- One of twelve overlapping blades that form the opening of a lens iris; 120,000 a year.
- Full opening 21 mm across, smallest 3.8 mm, both nearly round.
- Each blade carries a riveted pin at either end, on opposite faces, with a tail of 0.8 mm. One pin pivots in a fixed hole 13.25 mm from the lens axis. The other slides in a radial slot of a ring that turns 75.5°.
- At full opening both pins lie 13.25 mm from the axis, 142° apart.
- The blades work in a chamber 32.4 mm across and 0.9 mm high. Each lies over the last and flexes across it.
- Runs dry between glasses, from -10 to 50 °C. Only friction between the blades loads it.

A blade that is an arc about the lens axis when open gives a round full opening. I draw it on the 13.25 mm pin circle, 142° from hole to hole and 5.5 mm wide. The inner edge is then at 10.5 mm, for the 21 mm opening, and the outer edge at 16.0 mm, 0.2 mm inside the chamber.

To close, the blade swings 37.8° about its pivot. That moves the centre of its arc 2 × 13.25 × sin 18.9° = 8.6 mm, and leaves the edge 1.9 mm from the axis: 3.8 mm across.

Hard spring steel strip 0.05 mm thick flexes over its neighbours and springs back flat. Even twelve layers would make only 0.6 mm in the 0.9 mm chamber. The blade is blanked and blackened. Its ends are round, so no corner catches the next blade, and the 0.8 mm holes keep 2.35 mm of metal to the edge.

The part in CadQuery (millimetres):

```python
"""Iris blade."""

from math import cos, radians, sin
import cadquery as cq

BLADE_T = 0.05
BLADE_W = 5.5
BLADE_SPAN = 142
OPEN_D = 21
TAIL_D = 0.8
PIVOT_R = (OPEN_D + BLADE_W) / 2


def polar(r, angle):
    return r * cos(radians(angle)), r * sin(radians(angle))


BLADE_HOLES = [polar(PIVOT_R, side * BLADE_SPAN / 2) for side in (-1, 1)]  # pivot, driven end

INNER_R = PIVOT_R - BLADE_W / 2
OUTER_R = PIVOT_R + BLADE_W / 2

result = (
    cq.Workplane("XY")
    .moveTo(*polar(OUTER_R, -BLADE_SPAN / 2))
    .threePointArc((OUTER_R, 0), polar(OUTER_R, BLADE_SPAN / 2))
    .tangentArcPoint(polar(INNER_R, BLADE_SPAN / 2), relative=False)
    .threePointArc((INNER_R, 0), polar(INNER_R, -BLADE_SPAN / 2))
    .tangentArcPoint(polar(OUTER_R, -BLADE_SPAN / 2), relative=False)
    .close()
    .pushPoints(BLADE_HOLES)
    .circle(TAIL_D / 2)
    .extrude(BLADE_T)
)
```
